- The left wall of a robot's neck; carries the tilting head's free side. Origin: the tilt axis, y rearward, z up, x from the neck's middle.
- Foot: a flat at x = 17 above a ledge at z = -110, with M4 threads at y = -3 and 23, z = -103.5.
- On the axis, outside: a bearing pin with a 22 mm flange and an M5 thread.
- Balance spring: a 2 mm wire hook at y = 1.3, z = -23.8, pulling with up to 40 N.
- Tilt stop: an 8 mm pin passes through at y = 17, z = -17, and presses with 188 N.
- Two neck covers clamp here from front and rear at x = 9.5, z = -75, about y = 34.
- Room inside the covers: x to 25.5, y = -18 to 38; above z = -33 the rear slopes in to y = 16 at z = 25.
- 60 a year.

Everything here acts in or near one plane, so the cheek is a 2 mm aluminium sheet with a single fold.

The plate stands on the ledge and is held by two M4 screws, 26 mm apart. It is 42 mm wide up to z = -33; above that its rear edge slopes in with the cover, and it ends at z = 21.

The stop pin is the heaviest load. In its 8.4 mm hole it presses with 188 / (8 x 2) = 12 MPa, which is low for this sheet, so no bush is needed. The bearing pin is clamped through a 5.5 mm hole, and its 22 mm flange spreads the load. The spring's hook has a 3.2 mm hole, wide enough to thread the bent wire.

A flange 42 mm high is folded inward at the rear, with a 3.4 mm hole. One screw there pulls both neck covers against it, and the fold stiffens the tall plate.

The part in build123d (millimetres):

```python
"""Idler cheek, drawn where it stands in the robot: the tilt axis lies at y = 104, z = 1025, and the cheek on the side of negative x."""

import math
from build123d import *

BELOW = (Align.CENTER, Align.CENTER, Align.MAX)
CLEAR = {3: 3.4, 4: 4.5, 5: 5.5, 6: 6.6}  # clearance holes, ISO 273 medium
CLINCH_HOLE = {3: 4.2, 4: 5.4}


def sin(degrees):
    return math.sin(math.radians(degrees))


def cos(degrees):
    return math.cos(math.radians(degrees))


def polar(radius, degrees):
    return radius * cos(degrees), radius * sin(degrees)


def both_sides(*points):
    """Each point and its mirror image in x."""
    return [(side * x, *rest) for x, *rest in points for side in (-1, 1)]


PAN_Y = 114
TILT_Y = 104
TILT_Z = 1025
NECK_KNEE = 992
NECK_SCREWS = both_sides((9.5, 950))
SHEET = 2  # aluminium brackets
CHEEK_X, CHEEK_FRONT, CHEEK_REAR, CHEEK_TOP, CHEEK_FLANGE = 17, 90, 139, 1046, (933, 975)
TILT_STOP_RADIUS = 24
TILT_STOP_ANGLE = 135
TILT_STOP_D = 8
TILT_STOP_THREAD = (4, 6.5)
COIL_D = 26
COIL_START = 120
COIL_SWEEP = 1590
COIL_LEGS = (20, 38)
HOOK_HOLE = 3.2
SERVO = (40.4, 20)
SERVO_AXIS = 10.1
SERVO_PITCH = (49.5, 10)
NECK_PLATE_Z = 885
SPINDLE_LEDGE = 30
CHEEK_SCREW_Z, CHEEK_SCREW_Y = 36.5, 13


def cut_holes(places, diameter, depth):
    """Flat-bottomed holes that run into the work along each place's -z."""
    with Locations(*places):
        Cylinder(diameter / 2, depth, align=BELOW, mode=Mode.SUBTRACT)


def facing(direction, *points):
    """A place at each point, with its z along the direction."""
    return [Plane(point, z_dir=direction).location for point in points]


def grid(pitch, at=(0, 0)):
    return [(at[0] + i * pitch[0] / 2, at[1] + j * pitch[1] / 2) for j in (-1, 1) for i in (-1, 1)]


def bent_strip(middle, thickness):
    """The section of sheet that is folded square along its middle line, with an inside radius of one thickness."""
    points = [Vector(p) for p in middle]
    normals = [Vector(a.Y - b.Y, b.X - a.X).normalized() * thickness / 2 for a, b in zip(points, points[1:])]
    shifts = [normals[0], *(a + b for a, b in zip(normals, normals[1:])), normals[-1]]
    face = Face(Wire.make_polygon([p - s for p, s in zip(points, shifts)] + [p + s for p, s in zip(points, shifts)][::-1]))
    for point, shift, a, b in zip(points[1:], shifts[1:], normals, normals[1:]):
        inward = math.copysign(1, a.cross(b).Z)
        for corner, radius in ((point + shift * inward, thickness), (point - shift * inward, 2 * thickness)):
            face = face.fillet_2d(radius, [face.vertices().sort_by_distance(corner)[0]])
    return face


SERVO_MIDDLE = SERVO_AXIS - SERVO[0] / 2
SERVO_HOLES = grid(SERVO_PITCH, (SERVO_MIDDLE, 0))
TILT_STOP_AT = polar(TILT_STOP_RADIUS, TILT_STOP_ANGLE)  # up, rearward
COIL_ENDS = (COIL_START, COIL_START - COIL_SWEEP)
COIL_HOOKS = [Vector(polar(COIL_D / 2, a)) + Vector(polar(leg, a + way)) for a, leg, way in zip(COIL_ENDS, COIL_LEGS, (90, -90))]
side = -1

foot, middle, rear = NECK_PLATE_Z + SPINDLE_LEDGE, side * (CHEEK_X + SHEET / 2), CHEEK_REAR - SHEET / 2
edge = CHEEK_REAR - 4 * SHEET
with BuildPart() as cheek:
    with BuildSketch(Plane.XY.offset(CHEEK_FLANGE[0])):
        add(bent_strip([(middle, PAN_Y), (middle, rear), (side * 3.5, rear)], SHEET))
    extrude(amount=CHEEK_FLANGE[1] - CHEEK_FLANGE[0], dir=(0, 0, 1))
    with BuildSketch(Plane.YZ.offset(middle)) as outline:
        Polygon((CHEEK_FRONT, foot), (edge + 1, foot), (edge + 1, NECK_KNEE), (2 * TILT_Y - CHEEK_FRONT + 2, CHEEK_TOP), (CHEEK_FRONT, CHEEK_TOP), align=None)
        fillet(outline.vertices().group_by(Axis.Y)[-1], 8)
        if side > 0:
            with Locations((TILT_Y, TILT_Z + SERVO_MIDDLE)):
                RectangleRounded(SERVO[1] + 0.5, SERVO[0] + 0.5, 0.8, mode=Mode.SUBTRACT)
            with Locations(*[(TILT_Y + y, TILT_Z + x) for x, y in SERVO_HOLES]):
                Circle(CLEAR[3] / 2, mode=Mode.SUBTRACT)
        else:
            with Locations((TILT_Y, TILT_Z)):
                Circle(CLEAR[5] / 2, mode=Mode.SUBTRACT)
            with Locations((TILT_Y + COIL_HOOKS[0].Y, TILT_Z + COIL_HOOKS[0].X)):
                Circle(HOOK_HOLE / 2, mode=Mode.SUBTRACT)
        with Locations((TILT_Y + TILT_STOP_AT[1], TILT_Z + TILT_STOP_AT[0])):
            Circle((CLINCH_HOLE[TILT_STOP_THREAD[0]] if side > 0 else TILT_STOP_D + 0.4) / 2, mode=Mode.SUBTRACT)
        with Locations(*[(PAN_Y + y, NECK_PLATE_Z + CHEEK_SCREW_Z) for y in (-CHEEK_SCREW_Y, CHEEK_SCREW_Y)]):
            Circle(CLEAR[4] / 2, mode=Mode.SUBTRACT)
    extrude(amount=SHEET / 2, both=True)
    cut_holes(facing((0, 1, 0), *[(x, CHEEK_REAR, z) for x, z in NECK_SCREWS]), CLEAR[3], SHEET)

result = cheek.part
```
